Behind the rear seats of a small passenger aircraft, three flight computers stand on a shelf and need protection from luggage and fingers. Take the shelf's top as z 0, its centreline as x 0, and y rearward from the middle of the cover. The boards are 100 × 80 mm, centred at x −125, 0 and 125, y 55, with their tops at z 8.4; each has a status lamp at y 74 that must stay visible, and gives off a little heat. Leads rise through two 50 mm shelf ports at x ±85, y −75, and three 6 mm leads from each must go on forward. Screwed service lids begin at x ±225 and have to open with the cover in place. The shelf has holes for 4.2 mm tapping screws at x ±210, y ±80. We build 30 aircraft a year, with one cover each.

Thirty covers a year don't pay for a mould, and a folded sheet box would need corners joined and edges guarded. Sintered PA12 gives a closed, insulating shell in one piece.

It is 400 × 240 × 60 mm with 2.5 mm walls, so it takes in all three boards and both ports, and the leads have height to bend from upright to level. The corners are rounded to 20 mm and the top edge to 10 mm, since bags will slide over it. Four ears, 3 mm thick, carry the screws outside the walls. They reach x ±221 and so stay 4 mm clear of the service lids.

A 30 mm hole in the front wall at each x ±85 passes three leads side by side. Above each status lamp seven 8 mm holes, one over the lamp and six round it on a 24 mm circle, show the light and let warm air out. A single 24 mm hole would also let a finger in, and the board lies only 49 mm below the roof's underside; the seven keep over three quarters of that opening for the air.

CAD program (CadQuery, mm):

```python
"""Avionics cover."""

import cadquery as cq


def corners(x, y):
    return [(-x, -y), (x, -y), (x, y), (-x, y)]


BOTH = (-1, 1)  # left and right, front and rear, lower and upper
WINDOW_R = 20
COMPUTER_XS = (-125, 0, 125)
COMPUTER_Y = 1530
COVER, COVER_Y, COVER_WALL, COVER_SCREWS = (400, 240, 60), 1475, 2.5, corners(210, 80)
COVER_PORT_Z = 30
LAMP_Y = 19
BOX_X = 85


width, length, height = COVER
cover = (
    cq.Workplane("XY")
    .box(width, length, height, centered=(True, True, False))
    .edges("|Z")
    .fillet(WINDOW_R)
    .faces(">Z")
    .edges()
    .fillet(10)
    .faces("<Z")
    .shell(-COVER_WALL)
)

tabs = cq.Workplane("XY").pushPoints(COVER_SCREWS).rect(22, 24).extrude(3)
screw_holes = cq.Workplane("XY").pushPoints(COVER_SCREWS).circle(4.8 / 2).extrude(4)
cover = cover.union(tabs).cut(screw_holes)

ports = (
    cq.Workplane("XZ")
    .pushPoints([(side * BOX_X, COVER_PORT_Z) for side in BOTH])
    .circle(30 / 2)
    .extrude(length)
)
cover = cover.cut(ports)

# over each status lamp, and six more round it as a vent: too small for a finger
lamps = cq.Workplane("XY", origin=(0, 0, height)).pushPoints(
    [(x, COMPUTER_Y + LAMP_Y - COVER_Y) for x in COMPUTER_XS]
)
lamp_holes = lamps.circle(8 / 2).extrude(-2 * COVER_WALL)
vents = (
    cq.Workplane("XY", origin=(0, 0, height))
    .pushPoints([(x, COMPUTER_Y + LAMP_Y - COVER_Y) for x in COMPUTER_XS])
    .polygon(6, 24, forConstruction=True)
    .vertices()
    .circle(8 / 2)
    .extrude(-2 * COVER_WALL)
)

result = cover.cut(lamp_holes).cut(vents)
```
